Two columns of rods carry a batch of wafers, up to 3 kg, centred 107 mm ahead of them. The bridge ties them together and makes them adjustable. Datum: midway between the columns' front faces, at the level of their soles.

- Columns: soles 12 mm wide and 46 mm long, at 75 mm to each side. They must return to their place after removal.
- Levelling: three M10 x 0.75 screws, 50 mm to each side and 8 mm ahead, and on the centre line 54 mm behind. The rods' tips, 155 mm ahead, must be set to 0.3 mm.
- A sensor looks straight up, 28 mm right and 7 mm ahead. Keep 5 mm round it free.
- Room: 13 mm below, 92 mm to each side, 29 mm ahead, 75 mm behind; only 64 mm behind beyond 26 mm off centre.

Cleanroom, 60 a year.

The bridge's accuracy shows at the rods' tips, far ahead of its supports. I mill it from one 6061 plate, 162 x 82 and 10 thick, which leaves 3 below.

Three M10 x 0.75 threads run through the full thickness. The rear one lies 62 behind the front pair, and the tips 147 ahead of it. A sixth of a turn is 0.125, which moves the tips by 0.125 x 147 / 62 = 0.3.

Each column gets two dowel holes, 24.5 apart, which bring it back to its place. Two M4 screws come from below, with heads sunk by 4.2.

A bay 72 wide and 22 deep in the front edge frees the sensor's view, with 8 beside the beam and 11 behind it. It leaves the front threads their full walls. Toward the rear the plate tapers to the single levelling screw and saves weight on the lift.

CAD program (FreeCAD, mm):

```python
"""Bridge. z = 0 is its underside, 10 below the datum: the columns stand on its top, at z = 10. y runs to the rear."""

import FreeCAD as App
import Part
from FreeCAD import Vector

UP = Vector(0, 0, 1)
DOWN = Vector(0, 0, -1)
CLEAR = {2: 2.4, 3: 3.4, 4: 4.5, 5: 5.5}
COUNTERBORE = {2: 4.3, 3: 6.2, 4: 7.6}
DOWEL_TIGHT = 2.98
DOWEL_PILOT = 2.8
LIFT_Y = 207
JACK_X = 50
JACK_Y = (11, 73)
JACK_D = 10
JACKS = ((-JACK_X, JACK_Y[0]), (JACK_X, JACK_Y[0]), (0, JACK_Y[1]))
COLUMN_SUNK = 4.2
ROD_X = 75
ROOT_Y = 226
BRIDGE_T = 10
BRIDGE_Y = (-18, 64)
BRIDGE_SIDE = 48
BRIDGE_TAIL_X = 16
BRIDGE_BAY_X, BRIDGE_BAY_Y, BRIDGE_BAY_R = 36, 4, 6.5  # the sensor looks up through this bay
COLUMN_W = 12
COLUMN_SCREW_Y, COLUMN_DOWEL_Y = (24, 33.5), (16.5, 41)


def both(spots):
    """Each spot on the left and on the right."""
    return [(side * x, *rest) for x, *rest in spots for side in (-1, 1)]


def level(spots, z, y=0):
    return [(a, b + y, z) for a, b in spots]


def round_corner(plate, spot, thickness, radius):
    middle = Vector(*spot, thickness / 2)
    edges = [e for e in plate.Edges if e.CenterOfMass.distanceToPoint(middle) < 0.01]
    return plate.makeFillet(radius, edges)


def outline(corners, thickness):
    """A plate from corners (x, y, radius)."""
    points = [Vector(x, y, 0) for x, y, _ in corners]
    plate = Part.Face(Part.makePolygon(points + points[:1])).extrude(UP * thickness)
    for x, y, radius in corners:
        plate = round_corner(plate, (x, y), thickness, radius)
    return plate


def symmetric(corners, thickness):
    """A plate from the corners of its right half, front to rear."""
    return outline([*corners, *[(-x, *rest) for x, *rest in reversed(corners)]], thickness)


def drill(part, spots, d, depth, way=UP, lead_in=0):
    """Holes into the face that looks along way."""
    for spot in spots:
        part = part.cut(Part.makeCylinder(d / 2, depth, Vector(*spot), way * -1))
        if lead_in:
            part = part.cut(Part.makeCone(d / 2 + lead_in, d / 2, lead_in, Vector(*spot), way * -1))
    return part


def counterbore(part, spots, d, sunk, depth, way=UP):
    part = drill(part, spots, CLEAR[d], depth, way)
    return drill(part, spots, COUNTERBORE[d], sunk, way)


def ream(part, spots, d, depth, way=UP):
    part = drill(part, spots, d, depth, way, lead_in=0.3)
    return drill(part, spots, DOWEL_PILOT, depth + 0.6, way)


half = ROD_X + COLUMN_W / 2
bay = [(BRIDGE_BAY_X, BRIDGE_BAY_Y, BRIDGE_BAY_R), (BRIDGE_BAY_X, BRIDGE_Y[0], 3)]
part = symmetric([*bay, (half, BRIDGE_Y[0], 15), (half, BRIDGE_SIDE, 2), (BRIDGE_TAIL_X, BRIDGE_Y[1], 10)], BRIDGE_T)
part = drill(part, level(JACKS, BRIDGE_T, LIFT_Y - ROOT_Y), JACK_D, BRIDGE_T)
part = counterbore(part, both([(ROD_X, y, 0) for y in COLUMN_SCREW_Y]), 4, COLUMN_SUNK, BRIDGE_T, DOWN)
part = ream(part, both([(ROD_X, y, BRIDGE_T) for y in COLUMN_DOWEL_Y]), DOWEL_TIGHT, 5)

result = part
Part.show(result)
```
